A breaker's main shaft works one of its poles through a crank and a pair of links. This is the crank. Angles count from the forward horizontal, upward positive, with the breaker open.

- Shaft: involute splines, module 1, 28 teeth, pressure angle 20 degrees, 30 mm over the tips, teeth 1.52 mm thick on the pitch circle, one tooth at 0 degrees. At 90 degrees it has a dimple 6.5 mm wide for an M6 set screw, in the middle of the crank's place.
- Link pin: 9.95 mm, 28 mm from the shaft's axis at -30 degrees.
- Links: one on each side, 12.5 mm apart, with eyes of 11 mm radius round the pin.
- Motion: 42 degrees downward to close, 10,000 times.
- Load: the pole's contact spring pushes with 2,400 N on a lever with arms of 74 and 91 mm, so the links carry about 2,000 N, with shocks.
- Indoor air, sometimes damp.
- 2,000 pieces a year.

The links settle the shape. Their eyes reach to 28 - 11 = 17 mm from the shaft's axis, so a hub that stood out sideways would foul them. The crank is therefore one flat plate, 12 mm thick, which leaves 0.25 mm to each link.

I cut it by laser from C45, ream and tap it in a jig, and broach the splines. At 2,000 a year a forging die would hardly pay for so simple an outline. Zinc plating keeps off the damp.

Round the splines the hub has 20 mm radius, which leaves 4.8 mm of steel outside the teeth. The eye has 11 mm radius round a 10 mm hole, and 2,000 N on 10 x 12 mm presses the pin with 17 MPa. Straight flanks join the two circles.

The splines carry all the torque and fix the angle. An M6 thread through the hub's top takes the set screw, which stands in the shaft's dimple and only keeps the crank from sliding along.

The part in CadQuery (millimetres):

```python
"""Pole crank."""

import math
import cadquery as cq


def polar(radius, angle, centre=(0, 0)):
    return (centre[0] + radius * math.cos(math.radians(angle)), centre[1] + radius * math.sin(math.radians(angle)))


PLATE = 12
SPLINE_MODULE = 1
SPLINE_TEETH = 28
SPLINE_BORE = 26.5
SPLINE_ROOM = 0.2
HUB_SCREW_M = 6
HUB_SCREW_ANGLE = 90
PIN_D = 10
HUB_R = 20
EYE_R = 11
CRANK_R = 28
CRANK_ANGLE = -30
PRESSURE_ANGLE = 20


def gear_outline(teeth, module, room=0):
    """Involute teeth, the first on +x. room: what a splined hole has more at roots and tips."""
    pitch = module * teeth / 2
    base, root, tip = pitch * math.cos(math.radians(PRESSURE_ANGLE)), pitch - 1.25 * module + room, pitch + module - 0.02 + room

    def half_tooth(radius):
        here, there = math.acos(min(base / radius, 1)), math.radians(PRESSURE_ANGLE)
        return 90 / teeth + math.degrees(math.tan(there) - there - math.tan(here) + here)

    def flank(k, way):
        return [polar(radius, k * 360 / teeth + way * half_tooth(radius)) for radius in (root + 0.25 * module, pitch, tip)]

    outline = cq.Workplane("XY").moveTo(*flank(0, -1)[0])
    for k in range(teeth):
        rising, falling, following = flank(k, -1), flank(k, 1), flank(k + 1, -1)
        outline = (
            outline.threePointArc(rising[1], rising[2])
            .lineTo(*falling[2])
            .threePointArc(falling[1], falling[0])
            .threePointArc(polar(root, (k + 0.5) * 360 / teeth), following[0])
        )
    return outline.close()


pin = polar(CRANK_R, CRANK_ANGLE)

# Hub and eye, joined by their common tangents
spread = math.degrees(math.acos((HUB_R - EYE_R) / CRANK_R))
arm = (
    cq.Workplane("XY")
    .moveTo(*polar(HUB_R, CRANK_ANGLE + spread))
    .threePointArc(polar(HUB_R, CRANK_ANGLE + 180), polar(HUB_R, CRANK_ANGLE - spread))
    .lineTo(*polar(EYE_R, CRANK_ANGLE - spread, pin))
    .threePointArc(polar(EYE_R, CRANK_ANGLE, pin), polar(EYE_R, CRANK_ANGLE + spread, pin))
    .close()
    .extrude(PLATE)
)
pin_hole = cq.Workplane("XY").moveTo(*pin).circle(PIN_D / 2).extrude(PLATE)

# A hub for the main shaft: broached, and tapped for its set screw
spline = gear_outline(SPLINE_TEETH, SPLINE_MODULE, SPLINE_ROOM).extrude(PLATE)
spline_bore = cq.Workplane("XY").circle(SPLINE_BORE / 2).extrude(PLATE)
screw_hole = (
    cq.Workplane(cq.Plane(origin=(0, 0, PLATE / 2), xDir=(0, 0, 1), normal=(*polar(1, HUB_SCREW_ANGLE), 0)))
    .circle(HUB_SCREW_M / 2)
    .extrude(2 * HUB_R)
)

result = arm.cut(pin_hole).cut(spline).cut(spline_bore).cut(screw_hole)
```
